- Closes the component side of a rover's motor driver against dust and loose screws, and holds its aerial upright.
- Datum: the board's component face; a runs along the board from the battery socket's mouth, h up from the case's lower edge.
- Case back: 152 × 45 mm, 3 mm corners, with a 1 mm rim level with the datum. Its guide arch for the battery's nose stands from a = 0 outward, up to h = 28.25 and 14.4 mm above the datum.
- Screws: 2.2 mm self-tapping, standing 7.4 mm above the datum at (a, h) = (−5, 29), (−71.25, 40), (−147, 5), (−147, 40).
- Sockets soldered to the board, mouths at h = 45: four of 10.2 × 5.2 mm at a = −61, −81.5, −102 and −122.5; 7.4 × 6.1 mm at −13; 17.4 × 6.1 mm at −27.
- Battery socket: mouth at a = 0, centred at h = 13.75, 20.9 mm high and 10.3 mm deep.
- Aerial tube: 3 mm, vertical, at a = −138.4, 5.15 mm above the datum. Its cable is 1.1 mm.
- Room: 17.9 mm above the datum. 300 a year.

The sockets are already on the board when the cover goes on. Every socket's opening therefore runs out to the cover's open edge, and it drops over them with 0.25 mm at each side. It also slides down past the guide arch, which starts at a = 0. An end wall flush with the back would leave no gap there, and two sintered parts can bind, so the wall's outer face lies at a = −0.25.

It is a 151.75 × 45 mm box with 1 mm walls that stand on the back's rim, the end wall at the arch on 0.75 mm of it. The battery socket is the tallest part named, at 10.3 mm, so the inside is 10.9 mm deep. The outside height of 11.9 mm leaves 6 mm of the room free.

Four 5.2 mm pillars reach the board and clamp it. Their 1.76 mm holes are 9.9 mm deep, so the screws cut their own thread and don't bottom.

A 6 mm boss, 6 mm high, grips the aerial tube in a 2.84 mm bore; a 2 mm hole below passes the cable. Sintered PA12 makes these features in one piece, without a mould for 300 a year.

CAD program (CadQuery, mm):

```python
"""Driver cover. Stands on the board's face, which is z = 0, and closes round the sockets."""

import cadquery as cq

HUB_PITCH = 19.05
XT30, XT90 = (10.2, 5.2, 11, 5, 7), (20.9, 10.3, 20, 10.9, 12)  # keyed connectors: length, width, socket depth, pin pitch, plug's grip
XH2, XH6 = (7.4, 6.1, 11.5, 2.5, 2.8), (17.4, 6.1, 11.5, 2.5, 2.8)
PLUG_PRESS = 0.04
PRINT_WALL, PRINT_PLAY = 1, 0.25
BATTERY_H = 25
PACK_H = BATTERY_H + 2 * (PRINT_PLAY + PRINT_WALL)
MATE_Y = -14
CASE_L = 152
CASE_H = 45
CASE_CORNER = 3
OVER_BOARD = 10.9
BOARD_T = 1.6
PILLAR_D = 5.2
BOARD_X = -BOARD_T - XT90[1] / 2
BOARD_HOLES = [(-5, 29), (-71.25, 40), (-147, 5), (-147, 40)]
CASE_SCREW = (2.2, 13, 4.2, 1.8)
BRIDGE_AT, BRIDGE_PITCH = -61, 20.5
MOTOR_SOCKET_AT = {corner: BRIDGE_AT - i * BRIDGE_PITCH for i, corner in enumerate(("rear left", "rear right", "front right", "front left"))}
BUTTON_SOCKET_AT, SERVICE_SOCKET_AT = -13, -27
AERIAL_Y = -8 * HUB_PITCH
AERIAL_D = 3
AERIAL_BORE = 1.6
AERIAL_GRIP = 6


def case_outline(inset=0):
    """The back's outline, but short of the guide arch at x = 0 by the play."""
    return (
        cq.Sketch()
        .push([(-(CASE_L + PRINT_PLAY) / 2, CASE_H / 2)])
        .rect(CASE_L - PRINT_PLAY - 2 * inset, CASE_H - 2 * inset)
        .reset()
        .vertices()
        .fillet(max(CASE_CORNER - inset, 0.5))
    )


def edge_sockets():
    """The sockets along the board's upper edge, as (place, connector)."""
    return [*((x, XT30) for x in MOTOR_SOCKET_AT.values()), (BUTTON_SOCKET_AT, XH2), (SERVICE_SOCKET_AT, XH6)]


cover = (
    cq.Workplane("XY")
    .placeSketch(case_outline())
    .extrude(OVER_BOARD + PRINT_WALL)
    .cut(cq.Workplane("XY").placeSketch(case_outline(PRINT_WALL)).extrude(OVER_BOARD))
)

pillars = cq.Workplane("XY").pushPoints(BOARD_HOLES)
cover = cover.union(pillars.circle(PILLAR_D / 2).extrude(OVER_BOARD))
cover = cover.cut(pillars.circle(0.4 * CASE_SCREW[0]).extrude(OVER_BOARD - 1))

for x, (length, width, *_) in edge_sockets():
    cover = cover.cut(
        cq.Workplane("XY", origin=(x, CASE_H, 0))
        .box(length + 2 * PRINT_PLAY, 3 * PRINT_WALL, width + PRINT_PLAY, centered=(True, True, False))
    )
cover = cover.cut(
    cq.Workplane("XY", origin=(0, PACK_H / 2, 0))
    .box(3 * PRINT_WALL, XT90[0] + 2 * PRINT_PLAY, XT90[1] + PRINT_PLAY, centered=(True, True, False))
)

aerial = cq.Workplane("ZX", origin=(AERIAL_Y - MATE_Y, CASE_H, -BOARD_X - BOARD_T))
cover = (
    cover.union(aerial.circle(AERIAL_D).extrude(AERIAL_GRIP))
    .cut(aerial.circle(AERIAL_D / 2 - 2 * PLUG_PRESS).extrude(AERIAL_GRIP))
    .cut(aerial.circle(AERIAL_BORE / 2 + 0.2).extrude(-PRINT_WALL))
)

result = cover
```
